In a SATA plug, half the contacts must touch after the ground contacts do. This is the later one: eleven per drive, 55 million a year.

Distances run back from the front edge of the plug's plastic tongue. The ground contacts' tips are at 0.4 mm, and this one should come about 0.5 mm later. It lies flush in the tongue's face as far as 4.9 mm. From there to 6.8 mm it passes through the plug's back wall, which is moulded round it. The circuit board begins at 7.1 mm, and its solder face is 0.785 mm higher than the tongue's face. The contact's upper face is soldered to it, on a pad that ends at 10.5 mm.

Neighbours are 1.27 mm apart. It carries up to 1.5 A. A sprung receptacle slides on its upper face.

One strip of brass C260 does the whole job: 0.25 mm thick and 0.84 mm wide, which leaves 0.43 mm to the next contact. Its resistance is about 6.2 x 10⁻⁸ x 0.0099/(0.21 x 10⁻⁶) = 3 mΩ, so 1.5 A makes only 7 mW.

The tip lies 0.9 mm behind the tongue's edge, 0.5 mm later than the grounds. Over its last 0.6 mm the blade narrows to 0.4 mm.

The blade runs straight through the tongue and back wall, so the mould closes on a plain flat section. Behind the wall it steps up 0.785 mm at 45° to the board's face. The bends have an inside radius of 0.4 mm, more than one thickness, so the brass does not crack. The tail then lies flat under the pad for about 2.4 mm.

It is stamped and bent from strip, then plated with nickel and gold, because the receptacle rubs on it.

The part in FreeCAD (millimetres):

```python
"""Short contact, in its place in the drive: the tongue's front edge is at x = 73.3, its face at z = 23.215, and back is toward -x."""

from math import radians, tan
import FreeCAD as App
import Part
from FreeCAD import Vector

HEIGHT = 26.1
BOARD_Z = 24
PLUG_Z = 19.5
PLUG_TOP = 26
TONGUE_Z = HEIGHT - 3.5
TONGUE_T = 1.23
CONTACTS = {**{f"S{k + 1}": 4.8 + 1.27 * k for k in range(7)}, **{f"P{k + 1}": 18.75 + 1.27 * k for k in range(15)}}
TIP_L, TIP_W = 0.6, 0.4
CONTACT_W, CONTACT_T, CONTACT_R, JOG_ANGLE, JOG_X, TAIL_X = 0.84, 0.25, 0.4, 45, 66.2, 62.8
CONTACT_Z = TONGUE_Z + TONGUE_T / 2 - CONTACT_T
SHORT_TIP = 72.4

JOG_H = BOARD_Z - CONTACT_Z - CONTACT_T
JOG_RUN = JOG_H / tan(radians(JOG_ANGLE))


def prism(points, direction):
    """A closed outline, extruded."""
    return Part.Face(Part.makePolygon(points + points[:1])).extrude(direction)


def edges_along_y(shape, x, z):
    """The edges that run along y through (x, z)."""
    return [
        edge for edge in shape.Edges
        if all(abs(v.X - x) < 1e-5 and abs(v.Z - z) < 1e-5 for v in edge.Vertexes)
    ]


def make_contact(tip):
    """A blade on the tongue, jogged up to its pad on the board."""
    miter = CONTACT_T / 2 * tan(radians(JOG_ANGLE / 2))
    z, top = CONTACT_Z, CONTACT_Z + CONTACT_T
    blade_under, blade_over = (JOG_X - miter, z), (JOG_X + miter, top)
    pad_under, pad_over = (JOG_X - JOG_RUN - miter, z + JOG_H), (JOG_X - JOG_RUN + miter, top + JOG_H)

    profile = [
        (tip, z), blade_under, pad_under, (TAIL_X, z + JOG_H),
        (TAIL_X, top + JOG_H), pad_over, blade_over, (tip, top),
    ]
    contact = prism([Vector(x, -CONTACT_W, height) for x, height in profile], Vector(0, 2 * CONTACT_W, 0))
    for (x, height), radius in [
        (blade_under, CONTACT_R + CONTACT_T),
        (blade_over, CONTACT_R),
        (pad_under, CONTACT_R),
        (pad_over, CONTACT_R + CONTACT_T),
    ]:
        contact = contact.makeFillet(radius, edges_along_y(contact, x, height))

    outline = [
        (TAIL_X, CONTACT_W / 2), (tip - TIP_L, CONTACT_W / 2), (tip, TIP_W / 2),
        (tip, -TIP_W / 2), (tip - TIP_L, -CONTACT_W / 2), (TAIL_X, -CONTACT_W / 2),
    ]
    plan = prism([Vector(x, y, PLUG_Z) for x, y in outline], Vector(0, 0, PLUG_TOP - PLUG_Z))
    return contact.common(plan)


result = make_contact(SHORT_TIP).translated(Vector(0, CONTACTS["S2"], 0))
Part.show(result)
```
